Fixed nut for the screw that sets a pipette's stroke; it also carries three of the stops. Heights are in mm from the underside of a bulkhead in the PP handle, up positive.

- The bulkhead is 3 mm thick with a hole of 10.92 mm. The nut enters from below, through a room 16.4 mm across, and must not turn.
- The stainless screw is M8 x 1.25, class 6g, with its pitch diameter a further 0.1 mm smaller so that it can run in a coated thread. Its head, 10 mm across, must stop at +3. A ring of 9 mm on its lower end must stop at -5.1.
- A plunger flange, also 9 mm across, slides below the screw, down past -22.5.
- There a washer, 6.4 mm inside and 12 mm outside, must find its upper stop. A spring presses it up with 13.4 N. The screw adds up to 9.8 N upward.
- A spring cup's rim, 12.4 mm inside and 16.4 mm outside, comes up to the same level and should back the nut.
- Years of setting, and steam at 121 °C. 5,000 a year.

Three stops and a thread have to agree with each other, so they are all on one turned piece. The washer's face, the bore and the thread are cut in one chucking, which keeps the stop square to the screw.

I chose 6061 aluminium, hard anodised. It is light, the coat resists wear and steam, and a stainless screw does not gall in it as it could in a stainless nut.

The M8 thread fills the top 8.1 mm, and its two ends are the stops for ring and head. Below it the bore opens to 9.6 mm, so ring and flange pass with 0.3 mm all round.

The knurled spigot, 11 mm across, is pressed 0.08 mm into the bulkhead and holds against turning. The springs push the nut up onto its shoulder: 23 N on 59 mm² is 0.4 MPa, which PP can carry for years. At the lower end the full 14 mm overlaps the cup's rim by 0.8 mm. Between the ends a waist of 11.6 mm takes off 1.8 g.

The model, in build123d:

```python
"""Volume nut, upright: z = 0 is its lower end, 22.5 mm below the underside of the bulkhead.
BULKHEAD, NUT_TOP, SEAT, SCREW_END and NUT_STEP are heights from the handle's foot, 31 mm below that underside."""

from functools import cache
from build123d import *

SCREW_D, LEAD = 8, 1.25
STROKE = 10 * LEAD
OVERRUN = 0.3 * LEAD
BULKHEAD = 31
NUT_TOP = 34
SEAT = 8.5
FLANGE_T = 2.5
SCREW_END = SEAT + STROKE + FLANGE_T
NUT_D = 14
NUT_BORE = 9.6
NUT_SPIGOT = 11
RING_SEAT = 2
NUT_STEP, NUT_WAIST = SCREW_END + RING_SEAT + OVERRUN, (11.6, 3, 16.5)  # waist: diameter, from, to


def turned(*points):
    """A body of revolution about z from (radius, height) corners."""
    with BuildPart() as body:
        with BuildSketch(Plane.XZ):
            Polygon(*points, align=None)
        revolve(axis=Axis.Z)
    return body.part


@cache
def make_volume_nut():  # M8, knurled spigot
    thread, shoulder, top, r = NUT_STEP - SEAT, BULKHEAD - SEAT, NUT_TOP - SEAT, NUT_D / 2
    waist, low, high = NUT_WAIST
    return turned((NUT_BORE / 2, 0), (r, 0), (r, low), (waist / 2, low), (waist / 2, high), (r, high), (r, shoulder), (NUT_SPIGOT / 2, shoulder),
                  (NUT_SPIGOT / 2, top - 0.4), (NUT_SPIGOT / 2 - 0.4, top), (SCREW_D / 2, top), (SCREW_D / 2, thread), (NUT_BORE / 2, thread))


result = make_volume_nut()
```
